This piece joins the reducer of a robot arm's big joint to the neighbouring link, passes 200 N m at peak, and must let go of that link with hand tools from the side while the reducer stays on; 1,800 a year. Heights count from the link's face, which has a Ø90 bore 8 mm deep, ten tapped M4 holes on Ø100 every 30° except at 0° and 180°, and an M3 locating screw coming in at 0°, 4 mm below the face. The reducer's turning flange, Ø110 with an Ø84 register and twelve M4 screws on Ø102, lies at 9.5 mm and its grease must stay in; on the axis a cable tube with an Ø18 foot starts at 5.5 mm, and a 22 × 28 × 4 lip seal for the motor shaft's tip sits from 18.3 to 22.3 mm. A rubber band covers the seam between link and reducer; it grips a Ø111.6 land on this piece, from 0 to 4.5 mm, and can be rolled back.

The reducer covers the link screws, so they have to be reached from the side. I mill ten pockets, 5 mm deep and open at the rim, for an open spanner, and put a keyhole eye of Ø8.5 beside each screw, 8° away. With the locating screw out and the others slack, a twist frees the joint.

Friction carries the torque: 10 × 5.3 kN × 0.15 × 0.05 m = 400 N m, twice the peak. Each screw's washer lies in a seat 0.8 mm deep and so can't slide toward its eye; 3.7 mm of metal remains under it. The reducer's twelve threads stand in the pillars between the pockets.

The rest is turned from 6061: the Ø89.92 spigot, the reducer's register, and a Ø33 hub that holds the cable tube and the seal. An O-ring groove inside the pockets keeps the grease in.

CAD program (CadQuery, mm):

```python
"""Large output flange. The link's face is at z = -70.5, and z runs toward the reducer. Each screw's washer lies in a round seat, and so can't slide toward its eye. The pockets take an open spanner:
with the band rolled back, the locating screw out and the others two turns slack, a short twist frees the module."""

import math
import cadquery as cq

SPIGOT_PLAY = 0.08
CENTRE_PLAY = 0.01  # gauged to H6/h5: the pilots that centre the wave generator and the output encoder
LEAD, EDGE = 0.5, 0.3  # lead-in chamfer, broken edge
CLEAR = 4.5
CAPTIVE_THICK = 0.8
FACE_CORD, FACE_GROOVE, FACE_GROOVE_DEPTH = 1, 1.3, 0.75  # O-rings on the reducer's faces: squeezed 25%, groove 81% full
LOCATOR_BACK = 4
LOCATOR_HOLE = 3.1
POCKET_CORNER = 4.2
TUBE_HUB = 7
TUBE_LEDGE = 1.5

face_z, rim_d, rim_thick = -70.5, 111.6, 4.5
spigot_d, spigot_length, spigot_bore = 90, 7.5, 74
dish, spanner_room, pocket_back = 4, 8.3, 5.5
hat_ring = 85
bolt_m, bolt_r, bolt_angles = 4, 50, (30, 60, 90, 120, 150, 210, 240, 270, 300, 330)
keyhole_turn, keyhole_eye = 8, 8.5
gear_z, gear_d, gear_pilot, hat_thick = -61, 110, 84, 3.3  # size 25 hat-type unit
gear_r, gear_screws = 51, 12
tube_d, tube_bore, tip_seal = 19, 15, (22, 28, 4)

bolt_z = face_z + rim_thick
boss_z = gear_z + hat_thick - 1.5
tube_z = face_z + dish + TUBE_LEDGE
tip_seal_z = boss_z + TUBE_HUB
tube_foot = tube_d - 1
eye_room = bolt_r * math.sin(math.radians(keyhole_turn)) + keyhole_eye / 2 + 0.1
pillar_turn = math.degrees(math.asin(eye_room / gear_r) - math.asin(spanner_room / gear_r)) / 2  # the reducer's screws stand midway between the pockets


def around(r, angle, z=0):
    return (r * math.cos(math.radians(angle)), r * math.sin(math.radians(angle)), z)


def broken(corners):
    """The points of an outline whose corners are (radius, z) or (radius, z, chamfer)."""
    points = []
    for k, (r, z, *size) in enumerate(corners):
        for other in (corners[k - 1], corners[(k + 1) % len(corners)]) if size else ():
            share = size[0] / math.dist((r, z), other[:2])
            points.append((r + (other[0] - r) * share, z + (other[1] - z) * share))
        if not size and (r, z) not in points[-1:]:
            points.append((r, z))
    return points


def flange_outline():
    """The hub on the reducer's side holds the cable tube, and the seal round the motor shaft's tip."""
    tip, spigot, pilot, web = face_z - spigot_length, (spigot_d - SPIGOT_PLAY) / 2, (gear_pilot - CENTRE_PLAY) / 2, face_z + dish
    bore, foot, seal, top = tube_bore / 2, tube_foot / 2, tip_seal[1] / 2, tip_seal_z + tip_seal[2]
    return [(bore, web, 1), (spigot_bore / 2, web), (spigot_bore / 2, tip, EDGE), (spigot, tip, LEAD), (spigot, face_z), (rim_d / 2, face_z, EDGE),
            (rim_d / 2, bolt_z, 0.15), (gear_d / 2, bolt_z), (gear_d / 2, gear_z, EDGE), (pilot, gear_z), (pilot, boss_z, EDGE), (seal + 2.5, boss_z), (seal + 2.5, top, LEAD),
            (seal, top, EDGE), (seal, tip_seal_z), (foot, tip_seal_z, EDGE), (foot, tube_z), (bore, tube_z)]


# The slot from a coupling screw to its eye: its turn from the screw, its middle's radius and half its length.
turn, (middle, half, _) = keyhole_turn / 2, around(bolt_r, keyhole_turn / 2)
depth = gear_z - face_z

flange = cq.Workplane("XZ").polyline(broken(flange_outline())).close().revolve(360, (0, 0, 0), (0, 1, 0))

# Groove for an O-ring that seals on a face
groove = (
    cq.Workplane("XY", origin=(0, 0, gear_z))
    .circle(hat_ring / 2 + FACE_CORD)
    .circle(hat_ring / 2 + FACE_CORD - FACE_GROOVE)
    .extrude(-FACE_GROOVE_DEPTH)
)
flange = flange.cut(groove)

# Spanner pocket, slot, eye and washer seat of one coupling screw
pocket = (
    cq.Workplane("XY", origin=(bolt_r - pocket_back, -spanner_room, bolt_z))
    .box(20, spanner_room + eye_room, 10, centered=False)
    .edges("|Z")
    .fillet(POCKET_CORNER)
)
slot = (
    cq.Workplane("XY", origin=around(middle, turn, face_z))
    .slot2D(2 * half + CLEAR, CLEAR, 90 + turn)
    .extrude(depth)
)
eye = cq.Workplane("XY", origin=around(bolt_r, keyhole_turn, face_z)).circle(keyhole_eye / 2).extrude(depth)
seat = cq.Workplane("XY", origin=(bolt_r, 0, bolt_z)).circle(keyhole_eye / 2).extrude(-CAPTIVE_THICK)
keyhole = pocket.union(slot).union(eye).union(seat)
for a in bolt_angles:
    flange = flange.cut(keyhole.rotate((0, 0, 0), (0, 0, 1), a))

# Holes for the reducer's screws
gear_holes = (
    cq.Workplane("XY", origin=(0, 0, face_z))
    .polarArray(gear_r, bolt_angles[0] + pillar_turn - 180 / gear_screws, 360, gear_screws)
    .circle(bolt_m / 2)
    .extrude(depth)
)
flange = flange.cut(gear_holes)

# The plain hole in a spigot that the locating screw's end enters.
locator_hole = (
    cq.Workplane("YZ", origin=(spigot_d / 2, 0, face_z - LOCATOR_BACK))
    .circle(LOCATOR_HOLE / 2)
    .extrude(-14)
)

result = flange.cut(locator_hole)
```
